- The body-side half that closes a toy robot's right forearm round elbow and wrist.
- Datum: the elbow axis and the seam plane.
- The outer half carries a 6.4 mm elbow pivot that ends in a cone 1.3 mm past the seam. A spigot, 3.6 mm across and 0.8 mm high, stands on its end. A like spigot stands on the seam 22.5 mm below the elbow and 0.5 mm behind it. Both have 1.6 mm pilot holes.
- The upper arm's tongue reaches 4.6 mm into this half, with a 7 mm radius and a 6.65 mm bore. It turns through 100°, from 10° back to 90° forward.
- At the lower end, 34.5 mm below the elbow and 0.5 mm behind it, a 5 mm peg with its O-ring needs half of a 6.6 mm hole. A 9 mm flange on the peg turns above it.
- A 67 N pull on the hand is shared by both halves.
- Yearly need: 200,000.

Everything here follows from screwing on to a half that already carries the pivot. Two tapping screws, 2 x 6 mm, go in from this side, where the body hides them.

At the elbow a 6.4 mm boss supports the tongue's other half. It stops 1.3 mm short of the seam, because the outer pivot's cone comes that far across. The screw's seat moves back by the same 1.3 mm, to 3.4 mm from the seam against 2.1 mm at the lower screw. Both screws then bite 4.7 mm into their pilots.

Sockets of 3.76 mm take the spigots, so the halves cannot shift on each other. The heads, 3.8 mm across, sink into 4.2 mm wells.

The shell is white ABS with a 1.6 mm wall. Its elbow opening leaves 0.2 mm beside the tongue, and its sides lean 3.5° because mould steel shuts on steel there. The upper edges slope like the outer half's, so both halves share the elbow's stops.

The model, in CadQuery:

```python
"""Right forearm inner.

The origin is the arm's pivot in the shoulder, on the seam plane x = 0. The elbow axis lies 33.5 mm below it and 3 mm in front of it.
In the result +x points to the body, -y forward and +z up the arm.
"""

import math
import cadquery as cq

WALL, DRAFT, BOSS_DRAFT = 1.6, 1.5, 0.75
SHUT_DRAFT = 3.5
SQUEEZE = 0.2
LEAD_IN = 1.3  # the cone that enters an O-ring, after ISO 3601-2
SCREW_D, SPIGOT_D, WELL_D, TUBE_D = 2, 3.6, 4.2, 6.4
SPIGOT = 0.8
SEAT = 2.1
ARM_CUT = ((-0.96, 0.62), (-0.56, 1), (0.56, 1), (0.96, 0.62))
ELBOW, ELBOW_R, ELBOW_TONGUE, ELBOW_H, ELBOW_BEND, ELBOW_BACK = (-3, -33.5), 7.2, 4.6, 11.4, 90, 10
FOREARM_SCREW = (-2.5, -56)
FOREARM = ((-68, -12.4, 7.6, 7.3), (-63, -14, 8.8, 8.6), (-54, -14, 9, 11.6), (-45, -14, 9, 12.2), (-39.5, -13.6, 9, 10.6), (-32, -12.5, 8.6, 9.6))
WRIST = (-2.5, -68)
WRIST_D, WRIST_CORD = 5, 1
WRIST_SEAT = WRIST_D + 2 * WRIST_CORD * (1 - SQUEEZE)
FAR = 60  # past every shell


def slope(degrees):
    return math.tan(math.radians(degrees))


def polar(centre, radius, degrees):
    return centre[0] + radius * math.cos(math.radians(degrees)), centre[1] + radius * math.sin(math.radians(degrees))


def ring(centre, profile):
    """A round bead or groove about the pull, from its closed (radius, height) profile."""
    return (
        cq.Workplane("XY", origin=(0, *centre))
        .polyline([(h, r) for r, h in profile])
        .close()
        .revolve(360, (0, 0, 0), (1, 0, 0))
    )


def turned(centre, profile):
    """A round feature about the pull, from its (radius, height) profile."""
    return ring(centre, [(0, profile[0][1]), *profile, (0, profile[-1][1])])


def flowing(rows):
    """Many rows on curves that pass through the given ones and never overshoot them."""
    steps = [math.dist(a, b) for a, b in zip(rows, rows[1:])]
    rates = [[(v - u) / step for u, v in zip(a, b)] for a, b, step in zip(rows, rows[1:], steps)]
    ways = [rates[0], *([2 * p * q / (p + q) if p * q > 0 else 0 for p, q in zip(a, b)] for a, b in zip(rates, rates[1:])), rates[-1]]
    fine = [rows[0]]
    for k, step in enumerate(steps):
        count = math.ceil(step / 0.15)
        for t in ((i + 1) / count for i in range(count)):
            fine.append([(1 + 2 * t) * (1 - t) ** 2 * a + t * (1 - t) ** 2 * step * p + t * t * (3 - 2 * t) * b + t * t * (t - 1) * step * q for a, b, p, q in zip(rows[k], rows[k + 1], ways[k], ways[k + 1])])
    return fine


def shrunk(fine, wall):
    """The rows of the surface that lies inside by the wall."""
    if not wall:
        return fine
    first, last = fine[0][0], fine[-1][0]
    rows = []
    for row in fine:
        s = first + wall + (row[0] - first) * (1 - 2 * wall / (last - first))
        near = [(r, math.sqrt(wall ** 2 - (r[0] - s) ** 2)) for r in fine if abs(r[0] - s) < wall]
        rows.append([s, max(r[1] + d for r, d in near), min(r[2] - d for r, d in near), min(r[3] - d for r, d in near)])
    return rows


def stations(fine):
    """Rows at even steps: a loft through uneven sections bulges."""
    run = [0]
    for a, b in zip(fine, fine[1:]):
        run.append(run[-1] + math.dist(a, b))
    count = min(max(round(run[-1] / 3), 5), 30)
    return [fine[min(range(len(run)), key=lambda i: abs(run[i] - run[-1] * k / count))] for k in range(count + 1)]


def section(cut):
    """Control points of a half section, softly creased at the corners of cut."""
    spots = [cq.Vector(*p) for p in ((-1, 0), *cut, (1, 0))]
    points = [spots[0]]
    for before, p, after in zip(spots, spots[1:], spots[2:]):
        points += [p + (before - p).normalized() * 0.085, p, p + (after - p).normalized() * 0.085]
    return [(p.x, p.y) for p in (*points, spots[-1])]


def curve(points):
    """The uniform cubic B-spline with these control points, drawn through its knots."""
    inner = [points[1] * 1.5 - points[2] * 0.5, *points[2:-2], points[-2] * 1.5 - points[-3] * 0.5]
    knots = [points[0], *((p + q * 4 + r) * (1 / 6) for p, q, r in zip(inner, inner[1:], inner[2:])), points[-1]]
    tangents = [(points[1] - points[0]) * 3, (points[-1] - points[-2]) * 3]
    return cq.Edge.makeSpline(knots, tangents=tangents, parameters=[float(k) for k in range(len(knots))], scale=False)


def body(rows, cut, wall=0, past=1.5):
    """A smooth half body through rows (s, from, to, height) along z. It reaches past the seam, and both ends lean in for draft."""
    rows, wires = stations(shrunk(flowing(rows), wall)), []
    for s, a0, a1, high in rows:
        share, points = (s - rows[0][0]) / (rows[-1][0] - rows[0][0]), []
        for across, up in section(cut):
            a, h = (a0 + a1 + across * (a1 - a0)) / 2, up * high if up else -wall / 4 - past
            points.append(cq.Vector(h, a, s + (1 - 2 * share) * slope(DRAFT) * h))
        wires.append(cq.Wire.assembleEdges([curve(points), cq.Edge.makeLine(points[-1], points[0])]))
    return cq.Workplane(obj=cq.Solid.makeLoft(wires))


def disc(centre, radius, high, edge):
    """A round cheek with a bevelled edge."""
    return turned(centre, ((radius, -1), (radius - (high - edge) * slope(1), high - edge), (radius - edge - high * slope(1), high)))


def tube(centre, start, end):
    """A round post that has its size at the seam and widens as it rises."""
    return turned(centre, [(TUBE_D / 2 + h * slope(BOSS_DRAFT), h) for h in (start, end)])


def well(centre, seat=SEAT):
    """The socket for the spigot, the clearance hole and the well that the screw's head sinks into."""
    socket, hole, head = SPIGOT_D / 2 + 0.08, SCREW_D / 2 + 0.1, WELL_D / 2
    floor = seat - SEAT + SPIGOT + 0.1
    return turned(centre, ((socket, floor - 1.5), (socket, floor), (hole, floor), (hole, seat), (head, seat), (head + (FAR / 2 - seat) * slope(BOSS_DRAFT), FAR / 2)))


def elbow_sector(first, last, wall):
    """What lies between two rays from the elbow, in degrees from straight back. These faces end the elbow's bend."""
    low, high, middle = -2.2, 20, (first + last) / 2
    depth = 0.05 + wall + low * slope(1)
    tip = polar(ELBOW, depth / math.sin(math.radians((last - first) / 2)), middle)
    return (
        cq.Workplane("YZ", origin=(low, 0, 0))
        .polyline([tip, *(polar(tip, FAR, angle) for angle in (first, middle, last))])
        .close()
        .extrude(high - low, taper=1)
    )


def gauntlet(wall=0):
    return body(FOREARM, ARM_CUT, wall).intersect(elbow_sector(180 + ELBOW_BEND / 2, 360 - ELBOW_BACK / 2, wall))


def forearm():
    """The gauntlet, with the elbow's round cheek."""
    behind = cq.Workplane("YZ").rect(4 * FAR, 4 * FAR).extrude(-FAR)
    radius, high = 4.2, ELBOW_H + 0.1
    groove = ring(ELBOW, ((radius - 1.1, high + 0.5), (radius - 0.3, high - 0.5), (radius + 0.3, high - 0.5), (radius + 1.1, high + 0.5)))
    shell = gauntlet().union(disc(ELBOW, ELBOW_R, ELBOW_H, 0.9)).cut(behind).cut(groove)

    # The room inside the gauntlet, less the cuff's boss that stands in it
    shell = shell.cut(gauntlet(WALL).cut(tube(FOREARM_SCREW, -2, FAR / 2)))

    # The room for the other half's elbow, and inside the cheek
    tongue, low = ELBOW_TONGUE + 0.2, -2.6
    shut = turned(ELBOW, ((ELBOW_R + 0.1 + (tongue - low) * slope(SHUT_DRAFT), low), (ELBOW_R + 0.1, tongue)))
    shell = shell.cut(shut).cut(disc(ELBOW, ELBOW_R - WALL, ELBOW_H - WALL - 0.2, 0.5))

    # The seat of the wrist's O-ring
    wrist = cq.Workplane("XY", origin=(0, WRIST[0], WRIST[1] - 1)).circle(WRIST_SEAT / 2).extrude(4)
    shell = shell.cut(wrist)

    # The elbow's boss ends within the cheek's wall
    shell = shell.union(tube(ELBOW, LEAD_IN, ELBOW_H - WALL / 2))
    return shell.cut(well(ELBOW, SEAT + LEAD_IN)).cut(well(FOREARM_SCREW))


result = forearm()
```
